- Carries one finger of an electric gripper and is driven by a pinion. Two per gripper, the second turned by 180° about the pinion: 1,600 a year.
- Datum: outer end x = 0; slot's middle y = 0; slot's floor z = 0.
- Aluminium slot, hard anodised and greased; before anodising 11.3 x 5.5, then a 4.8 neck up to z 9; lip edges broken 0.5.
- Pinion: module 0.5, 16 teeth, shift +0.5, axis at y −9.25, teeth from z 0.1 to 5.3. The axis lies at x 27 with the jaw open, 9.5 closed.
- Finger foot on top, its groove 4.79 wide and 1.5 deep, to clear the slot's top: M2.5 screws at x 3 and 13, entering 5; 2 mm dowel at x 6.1, entering 3.5.
- Stop pin at x 9.4: M3 thread, 2.35 collar ending 6.2 below its top, 2 mm pin on through the slider.
- Loads: 50 N along x at z 35.5; 2.5 N m about x.

Guide and rack share one piece, so it must be hard and must not rust under thin grease: stainless 420, milled, with teeth and guide faces induction hardened and the guide faces ground.

Length fights tilt. At 32 mm, the 50 N at the tip presses each end with roughly 80 N. Base and neck are 5.44 high and 4.74 wide, each 0.06 mm under the slot as milled; its hard anodising leaves 0.035 mm of play.

The teeth must touch only the pinion. The side faces therefore stand 0.2 mm off the slot's walls, and a strip 1.2 mm wide along the rack is cut back 0.2 mm from floor and lip. There are 17 tooth gaps, three of them beyond the pinion when the jaw is open; the last runs out at the end.

The neck rises to 11.3 mm, about 2.3 above the slot's top, so a foot that drops 1.5 over it still clears. Beside each M2.5 thread 1.1 mm of neck remains. Below its M3 thread the stop pin's bore steps from 2.5 to 2.05 mm, which gives the collar a seat.

The part in FreeCAD (millimetres):

```python
"""Slider. X runs inward from the outer end; the rack is cut into the flank at -Y."""

import math
import FreeCAD as App
import Part
from FreeCAD import Vector

LEAD = 0.3  # chamfer round both ends, which leads the slider into its slot
PITCH = {2: 0.4, 2.5: 0.45, 3: 0.5, 12: 1.5}
DRILL_ANGLE = 118
PIN_D = 2
PIN_LEAD, REAM_STOCK, REAM_SHORT = 0.2, 0.1, 0.5  # a reamer leaves a step, on which the dowel stops
DOWEL_L = 6
DOWEL_OUT = 2.5
SLOT_Y = 9.25
SLOT_W = 11.3
SLOT_H = 5.5
SLOT_NECK = 4.8
GUIDE_PLAY = 0.06  # as milled; the hard anodising leaves 0.035
RACK_CLEAR, RACK_STRIP = 0.2, 1.2  # the strip that carries the teeth stands back from wall, floor and lip
SLIDER_L, SLIDER_H, NECK_R = 32, 11.3, 0.5
JAW_END = 27  # outer end of an open jaw, from the middle
DOWEL_X, STOP_X = 6.1, 9.4  # from the jaw's outer end, under the finger's foot
STOP_M = 3
STOP_PIN_D = 2
STOP_THREAD = 5
STOP_DRILL = 6.5
STOP_PIN_PLAY = 0.05
FOOT_L = 16
FINGER_M = 2.5
FINGER_SCREW_PITCH = 10
FINGER_THREAD = 6
FINGER_DRILL = 7.5
MODULE, TEETH, SHIFT, PRESSURE_ANGLE, BACKLASH = 0.5, 16, 0.5, 20, 0.03
RACK_GAPS, RACK_SPARE = 17, 3  # tooth gaps in all, and beyond the pinion of an open jaw: the last runs out at the slider's end
SLIDER_W, SLIDER_BASE, SLIDER_NECK = SLOT_W - 2 * RACK_CLEAR, SLOT_H - GUIDE_PLAY, SLOT_NECK - GUIDE_PLAY
FINGER_SCREWS = [(FOOT_L + side * FINGER_SCREW_PITCH) / 2 for side in (-1, 1)]  # from the jaw's outer end
PITCH_R = MODULE * TEETH / 2
RACK_LINE = PITCH_R + MODULE * SHIFT - SLOT_Y  # the rack's pitch line, from the slider's middle
RACK_PITCH = math.pi * MODULE
RACK_START = JAW_END - (RACK_GAPS - 1 - RACK_SPARE) * RACK_PITCH


def drill_point(d):
    return d / 2 / math.tan(math.radians(DRILL_ANGLE / 2))


def turned(*profile):
    """A solid of revolution about Z through (radius, z) points."""
    points = [Vector(r, 0, z) for r, z in profile]
    face = Part.Face(Part.makePolygon(points + points[:1]))
    return face.revolve(Vector(0, 0, 0), Vector(0, 0, 1), 360)


def tapped_hole(m, thread, drill):
    """A blind thread at its major diameter, over its tap drill."""
    core = m - PITCH[m]
    return turned((0, 0), (m / 2, 0), (m / 2, -thread), (core / 2, -thread), (core / 2, -drill), (0, -drill - drill_point(core)))


def reamed_hole(d, depth):
    """A blind dowel hole with a lead-in, over its flat pilot hole."""
    pilot = PIN_D / 2 - REAM_STOCK
    return turned((0, 0), (d / 2 + PIN_LEAD, 0), (d / 2, -PIN_LEAD), (d / 2, -depth), (pilot, -depth), (pilot, -depth - REAM_SHORT), (0, -depth - REAM_SHORT))


def slider_section():
    w, n, r = SLIDER_W / 2, SLIDER_NECK / 2, NECK_R
    mid = r * (1 - math.sqrt(0.5))
    base = [
        Vector(0, -n - r, SLIDER_BASE),
        Vector(0, -w, SLIDER_BASE),
        Vector(0, -w, 0),
        Vector(0, w, 0),
        Vector(0, w, SLIDER_BASE),
        Vector(0, n + r, SLIDER_BASE),
    ]
    neck = [
        Vector(0, n, SLIDER_BASE + r),
        Vector(0, n, SLIDER_H),
        Vector(0, -n, SLIDER_H),
        Vector(0, -n, SLIDER_BASE + r),
    ]
    right = Part.Arc(base[-1], Vector(0, n + mid, SLIDER_BASE + mid), neck[0])
    left = Part.Arc(neck[-1], Vector(0, -n - mid, SLIDER_BASE + mid), base[0])
    return Part.Face(Part.Wire([Part.makePolygon(base), right.toShape(), Part.makePolygon(neck), left.toShape()]))


section, thread, dowel = slider_section(), tapped_hole(FINGER_M, FINGER_THREAD, FINGER_DRILL), reamed_hole(PIN_D, DOWEL_L - DOWEL_OUT)
lean, gap = math.tan(math.radians(PRESSURE_ANGLE)), RACK_PITCH / 4 + BACKLASH / 2

slider = section.extrude(Vector(SLIDER_L, 0, 0))
end_edges = [e for e in slider.Edges if abs(e.CenterOfMass.x - SLIDER_L / 2) > 1]
slider = slider.makeChamfer(LEAD, end_edges)

# the teeth stand clear of floor and lip
for z in (0, SLIDER_BASE):
    corner = Vector(0, -SLIDER_W / 2 - RACK_STRIP, z - RACK_CLEAR)
    slider = slider.cut(Part.makeBox(SLIDER_L, 2 * RACK_STRIP, 2 * RACK_CLEAR, corner))

# rack
tooth_gap = [
    Vector(-gap - MODULE * lean, -MODULE, 0),
    Vector(gap + MODULE * lean, -MODULE, 0),
    Vector(gap - 1.25 * MODULE * lean, 1.25 * MODULE, 0),
    Vector(1.25 * MODULE * lean - gap, 1.25 * MODULE, 0),
]
cutter = Part.Face(Part.makePolygon(tooth_gap + tooth_gap[:1])).extrude(Vector(0, 0, SLIDER_BASE))
slider = slider.cut([cutter.translated(Vector(RACK_START + k * RACK_PITCH, RACK_LINE, 0)) for k in range(RACK_GAPS)])

for x in FINGER_SCREWS:
    slider = slider.cut(thread.translated(Vector(x, 0, SLIDER_H)))
slider = slider.cut(dowel.translated(Vector(DOWEL_X, 0, SLIDER_H)))

# thread, shoulder and guide of the stop pin
stop, down = Vector(STOP_X, 0, SLIDER_H), Vector(0, 0, -1)
slider = slider.cut(Part.makeCylinder(STOP_M / 2, STOP_THREAD, stop, down))
slider = slider.cut(Part.makeCylinder((STOP_M - PITCH[STOP_M]) / 2, STOP_DRILL, stop, down))
slider = slider.cut(Part.makeCylinder((STOP_PIN_D + STOP_PIN_PLAY) / 2, SLIDER_H + 1, stop, down))

result = slider.removeSplitter()
Part.show(result)
```
